Please draw one threaded port that serves every fitting on our hydraulic oil tanks: return filter, breather, sight glass, drain manifold and two drain plugs. That is six per machine, 360 a year.

All fittings have an M33 × 2 thread to ISO 6149, 16 mm long, an O-ring under the head and a 41 mm hexagon. The port sits over openings of 36 to 44 mm in steel walls 4 to 8 mm thick. One stands on the end of a 50 mm tube. The joint to the tank has to be oil-tight for good, and the fittings come out at service.

A 4 mm wall can't hold a 16 mm thread, so the port is a separate ring of S235 that welds well to the tank. It is turned from thick tube, which saves boring out solid bar.

The outside is 55 mm. That laps the largest opening by 5.5 mm all round and the 50 mm tube by 2.5 mm, enough for a fillet weld in every place. A height of 20 mm takes the whole thread with 4 mm to spare.

The O-ring's seat follows ISO 6149-1: 35.4 mm across at the face, 3.1 mm deep, with a 15 degree wall, then a 45 degree run into the thread. The flat face is 53 mm across, so the hexagon, 47 mm over its corners, bears fully. A 1 mm chamfer breaks the outer edge.

The part in FreeCAD (millimetres):

```python
"""Tank boss."""

import math
import FreeCAD as App
import Part
from FreeCAD import Vector

BOSS_D = 55
BOSS_H = 20
PORT = 33
PORT_SEAT = (35.4, 3.1, 15)  # the O-ring's seat, ISO 6149-1: diameter, depth, angle


def outline(points):
    """A face through corners (x, z)."""
    corners = [Vector(x, 0, z) for x, z in points]
    return Part.Face(Part.makePolygon(corners + corners[:1]))


BOSS_OUTSIDE = [(BOSS_D / 2, 0), (BOSS_D / 2, BOSS_H - 1), (BOSS_D / 2 - 1, BOSS_H)]
SEAT_FOOT_R = PORT_SEAT[0] / 2 - PORT_SEAT[1] * math.tan(math.radians(PORT_SEAT[2]))


def port_profile(radius):
    """The O-ring's seat from the boss's face down, and its run at 45 degrees into a hole of this radius."""
    foot = BOSS_H - PORT_SEAT[1]
    return [(PORT_SEAT[0] / 2, BOSS_H), (SEAT_FOOT_R, foot), (radius, foot - SEAT_FOOT_R + radius)]


section = BOSS_OUTSIDE + port_profile(PORT / 2) + [(PORT / 2, 0)]

part = outline(section).revolve(Vector(0, 0, 0), Vector(0, 0, 1), 360)

result = Part.makeSolid(part)
Part.show(result)
```
